Hip and knee drives turn their leg through this shaft. Heights run from the moving link's inner face. The upper link has a 48 mm recess from −7 to −1, with six M5 screws and a 5 mm dowel on a 36 mm circle. Two 25 mm bore bearings sit at 2 to 11 and 38 to 47; between them come a bevel wheel's hub, 11 to 33, bored 24.98 for a shrink fit with an 8 × 7 × 20 key, and a spacer. An end cap with two M4 screws, 17 mm apart, must clamp the outer bearing. Peak torque is 110 N m in both directions, with 81 N m of sideways bending. Needed: 320 a year.

Flange and journal carry torque that reverses at every step, so I make them in one piece, turned from quenched and tempered 42CrMo4. A separate flange would add a joint that can work loose.

The 25 mm journal sees 36 MPa from 110 N m and 53 from the sideways 81 N m, about 82 combined, before the keyway's notch. It is ground to 25.01 mm for the bearings and the shrunk wheel. The key, seated 4 mm deep, backs up that fit.

The flange is 47.96 mm across and 6 thick, centred by the recess. Six M5 threads and the dowel share 6.1 kN at 18 mm radius. A 30 mm shoulder up to height 2 sets the inner bearing.

The shaft ends at 46.8, 0.2 below the outer bearing's face, so the cap clamps the bearing and not the shaft.

CAD program (build123d, mm):

```python
"""Output shaft."""

import math
from build123d import *

SLIDER_RELIEF = 1
GRIP_FIT = 0.02
BEARING, BEARING_Z = (25, 42, 9), (2, 38)  # 6905
JOURNAL = BEARING[0] + 0.01
KEY, KEY_Z, KEY_SEAT = (8, 7, 20), 23, 4  # DIN 6885 A
FLANGE_D, FLANGE_T, FLANGE_PCD, FLANGE_DOWEL = 48, 6, 36, (18, 0)
FLANGE_SCREWS = [(FLANGE_PCD / 2 * math.cos(math.radians(a)), FLANGE_PCD / 2 * math.sin(math.radians(a))) for a in range(30, 360, 60)]
CAP_D = 30
CAP_SCREWS = [(0, -8.5), (0, 8.5)]
HIGH = (Align.CENTER, Align.CENTER, Align.MAX)
CUT = Mode.SUBTRACT


def up(z):
    return Plane.XY.offset(z)


def ahead(x):
    """Looks along +X; its points are (y, z)."""
    return Plane.YZ.offset(x)


def spots(plane, points, back=False):
    """Places on a face, with Z out of the work; back: the work lies in front of the plane."""
    return [plane.location * Pos(*p) * Rot(180 * back, 0, 0) for p in points]


def holes(plane, points, d, depth, back=False):
    with Locations(*spots(plane, points, back)):
        Cylinder(d / 2, depth, align=HIGH, mode=CUT)


def turned(*profile, mode=Mode.ADD):
    """A half section of (diameter, z), revolved about Z."""
    with BuildSketch(Plane.XZ) as half:
        Polygon(*[(d / 2, z) for d, z in profile], align=None)
    revolve(half.sketch, Axis.Z, mode=mode)


d, low, top = JOURNAL, -SLIDER_RELIEF - FLANGE_T, BEARING_Z[1] + BEARING[2] - 0.2
flange = FLANGE_D - 0.04
with BuildPart() as shaft:
    turned((0, low), (flange - 1, low), (flange, low + 0.5), (flange, -SLIDER_RELIEF), (CAP_D, -SLIDER_RELIEF), (CAP_D, BEARING_Z[0]), (d, BEARING_Z[0]),
           (d, top - 0.5), (d - 1, top), (0, top))
    with BuildSketch(ahead(BEARING[0] / 2 - KEY_SEAT)):
        with Locations((0, KEY_Z)):
            SlotOverall(KEY[2], KEY[0], rotation=90)
    extrude(amount=KEY[1], mode=CUT)
    holes(up(-SLIDER_RELIEF), FLANGE_SCREWS, 5, FLANGE_T)
    holes(up(-SLIDER_RELIEF), [FLANGE_DOWEL], 5 - GRIP_FIT, FLANGE_T)
    holes(up(top), CAP_SCREWS, 4, 11)

result = shaft.part
```
